This part carries tilt motion from a gear's output, at the end of a 90 mm barrel, up to the platform that holds a 28 kg camera. Zero is the tilt axis and the platform's side face. The output hub lies 5.6 mm inward, with a 16 mm spigot 4 mm long and eight M4 threads on a 31 mm circle. Round it, 5.5 mm inward, is the face of a bearing's inner ring, 40 to 52 mm across, which must be clamped. A shaft seal for 45 mm needs a surface to run on there. Fixed parts come to 0.5 mm inward.

The platform has M5 threads 43 mm above the axis, 40 mm to each side, and 6 mm dowel holes 46 mm up, 28 mm to each side. Its top is at 56 mm. Outside, a round cover with an 80 mm pilot needs four M3 threads on a 71 mm circle.

Peak torque is 92 N m, over 55 degrees each way. 150 a year.

All the tilt torque leaves through this one plate, so its joints decide its size. I mill it from 6061 plate, from both sides, and tumble it. The plate is 9 mm thick: a 90 mm disc that continues the barrel, with a lug 104 mm wide rising to 53 mm, just under the platform's top.

A 45 mm boss, 5.5 mm high, reaches in to the bearing. It stands 0.1 mm clear of the hub, so the eight M4 screws squeeze the inner ring and not the hub's end. The seal runs on the same boss. Aluminium is soft for a lip, but the motion is slow and short; wear is to be tested. A sharp rim on the boss can cut the lip as it goes in, so I round it by 0.6 mm, which still leaves the inner ring clamped out to 43.8 mm.

At the platform, two dowels 56 mm apart take the torque: 92 / 0.056 = 1,640 N each, or 30 MPa on 6 × 9 mm. The M5 screws only clamp, with their heads sunk 5 mm. A recess 1 mm deep and 80.1 mm wide centres the cover.

CAD program (build123d, mm):

```python
"""Drive cheek; z counts from the barrel's middle, 65.5 mm inward of the platform's side face."""

import math
from build123d import *

CLEAR = {3: 3.4, 4: 4.5, 5: 5.5, 6: 6.6}
COUNTERBORE = {3: 6, 4: 8, 5: 9.5, 6: 11}
BARREL_D = 90
CHEEK = (65.5, 74.5)
CAP_PILOT = 80
CAP_PCD = 71
CAP_SUNK = 1
LUG_W, LUG_TOP, LUG_SCREWS, LUG_DOWELS = 104, 53, (40, 43), (28, 46)
ROLLER_Z = (50, 60)
HUB_PCD = 31
SEAL_D = (45, 55)
CUP_BOSS = (32, 16, 4.3)
PLATFORM_Z = (30, 56)
ABOVE, BELOW = (Align.CENTER, Align.CENTER, Align.MIN), (Align.CENTER, Align.CENTER, Align.MAX)


def polar(radius, angle):
    return radius * math.cos(math.radians(angle)), radius * math.sin(math.radians(angle))


def circle_of(pcd, count, z=0, start=0):
    return [Rot(0, 0, start + 360 * k / count) * Pos(pcd / 2, 0, z) for k in range(count)]


def drilled(diameter, depth):
    Cylinder(diameter / 2, depth, align=BELOW, mode=Mode.SUBTRACT)


def counterbored(size, depth, sunk):
    drilled(COUNTERBORE[size], sunk)
    drilled(CLEAR[size], depth)


def lug_dowels(z):
    """Along the tilt axis, x down."""
    return [Pos(-LUG_DOWELS[1], side * LUG_DOWELS[0], z) for side in (-1, 1)]


def cheek():
    """A disc with a lug for the platform; z out along the tilt axis, x down."""
    inside, outside = CHEEK
    x, y = polar(BARREL_D / 2, 80)
    with BuildPart() as plate:
        with BuildSketch(Plane.XY.offset(inside)) as shape:
            with BuildLine():
                Polyline((x, y), (-PLATFORM_Z[0] - 6, LUG_W / 2), (-LUG_TOP, LUG_W / 2), (-LUG_TOP, -LUG_W / 2), (-PLATFORM_Z[0] - 6, -LUG_W / 2), (x, -y))
                ThreePointArc((x, -y), (BARREL_D / 2, 0), (x, y))
            make_face()
            fillet(shape.vertices().group_by(Axis.X)[0], 7)
        extrude(amount=outside - inside)
        with Locations((0, 0, outside)):
            drilled(CAP_PILOT + 0.1, CAP_SUNK)
        with Locations(*[(-LUG_SCREWS[1], side * LUG_SCREWS[0], outside) for side in (-1, 1)]):
            counterbored(5, outside - inside, 5)
        with Locations(*circle_of(CAP_PCD, 4, outside, 45)):
            drilled(3, outside - inside)
    return plate.part


with BuildPart() as plate:
    add(cheek())
    with Locations((0, 0, ROLLER_Z[1])):  # the boss clamps the bearing's inner ring, and the seal runs on it
        Cylinder(SEAL_D[0] / 2, CHEEK[0] - ROLLER_Z[1], align=ABOVE)
    fillet(plate.edges().group_by(Axis.Z)[0], 0.6)  # the boss's rim, which enters the seal's lip
    with Locations((0, 0, CHEEK[1])):
        drilled(CUP_BOSS[1], CHEEK[1] - ROLLER_Z[1])
    with Locations(*circle_of(HUB_PCD, 8, CHEEK[1], 22.5)):
        drilled(CLEAR[4], CHEEK[1] - ROLLER_Z[1])
    with Locations(*lug_dowels(CHEEK[1])):
        drilled(6, CHEEK[1] - CHEEK[0])

result = plate.part
```
